- Job: the dry housing for battery and electronics in an underwater robot, between two end caps. It also passes the electronics' heat to the water.
- Outside pressure is 1 MPa (100 m). The caps press on its ends with up to 6.9 kN.
- Datum: each cap's shoulder. The two shoulders are 182 mm apart and 94 mm across.
- From its shoulder each cap's spigot is 89.1 mm across for 6.4 mm, then narrows to 87.92 mm by 7 mm. O-rings of 2.5 mm cord lie in grooves 84 mm across at the bottom, 10.5 to 13.8 and 16 to 19.3 mm from the shoulder.
- Each cap has four radial M3 threads, 3.5 mm from the shoulder, at 45°, 135°, 225° and 315°.
- Ribs of the fairing outside lie on a radius of 47.3 mm.
- Salt water outside. Caps come off for service, and their O-rings must survive refitting.
- 4,000 a year.

The spigots set the bore at 88 mm, and the ribs outside leave room for a wall of 3 mm. In 6061-T6 that gives 16 MPa of hoop stress at 1 MPa. Taken as endlessly long, the tube buckles at 5.5 MPa, so the wall is enough. Aluminium also carries the heat out. I turn and bore it from both ends and hard-anodise it against salt water.

The mouths need the most care, because the O-rings have to pass the screw holes. A ring in its groove stands at a radius of 44.5 mm. I open the first 7 mm of the bore to 44.6 mm, so the ring slides past the holes' edges untouched. A taper 1.6 mm long then squeezes it into the bore.

Tight O-rings make a cap hard to start. Each end therefore has two notches, 8 mm wide and 1.5 mm deep, for a screwdriver.

The part in FreeCAD (millimetres):

```python
"""Hull tube."""

import FreeCAD as App
import Part
from FreeCAD import Vector

M3_CLEAR = 3.4
HULL_R, HULL_BORE_R, HULL_Y = 47, 44, (74, 262)
CAP_FLANGE = 3
MOUTH_RELIEF, MOUTH_L, LEAD_IN, PRY_NOTCH = 0.6, 7, 1.6, (8, 1.5)  # a screwdriver in the notches starts a cap
CAP_SCREW_AT = 6.5
CAP_SCREW_ANGLES = (45, 135, 225, 315)


def turned(profile):
    """The body of revolution about z of (radius, z) corners."""
    points = [Vector(r, 0, z) for r, z in profile]
    face = Part.Face(Part.makePolygon(points + points[:1]))
    return face.revolve(Vector(0, 0, 0), Vector(0, 0, 1), 360)


def radial(r, z, angle=0):
    """A place at radius r and height z, whose own z points outward."""
    turn = App.Placement(Vector(0, 0, 0), App.Rotation(Vector(0, 0, 1), angle))
    return turn * App.Placement(Vector(r, 0, z), App.Rotation(Vector(0, 1, 0), 90))


TUBE_L = HULL_Y[1] - HULL_Y[0] - 2 * CAP_FLANGE
TUBE_MOUTH = [(HULL_BORE_R + MOUTH_RELIEF + 0.3, 0), (HULL_BORE_R + MOUTH_RELIEF, 0.5), (HULL_BORE_R + MOUTH_RELIEF, MOUTH_L), (HULL_BORE_R, MOUTH_L + LEAD_IN)]
TUBE_HOLES = [radial(HULL_R, z, a) for z in (CAP_SCREW_AT - CAP_FLANGE, TUBE_L - CAP_SCREW_AT + CAP_FLANGE) for a in CAP_SCREW_ANGLES]

tube = turned([(HULL_R, 0), (HULL_R, TUBE_L)] + [(r, TUBE_L - z) for r, z in TUBE_MOUTH] + TUBE_MOUTH[::-1])

hole = Part.makeCylinder(M3_CLEAR / 2, 5, Vector(0, 0, -4))
cuts = [hole.transformed(place.toMatrix()) for place in TUBE_HOLES]
for z in (0, TUBE_L):
    cuts.append(Part.makeBox(3 * HULL_R, PRY_NOTCH[0], 2 * PRY_NOTCH[1], Vector(-1.5 * HULL_R, -PRY_NOTCH[0] / 2, z - PRY_NOTCH[1])))

result = tube.cut(cuts)
Part.show(result)
```
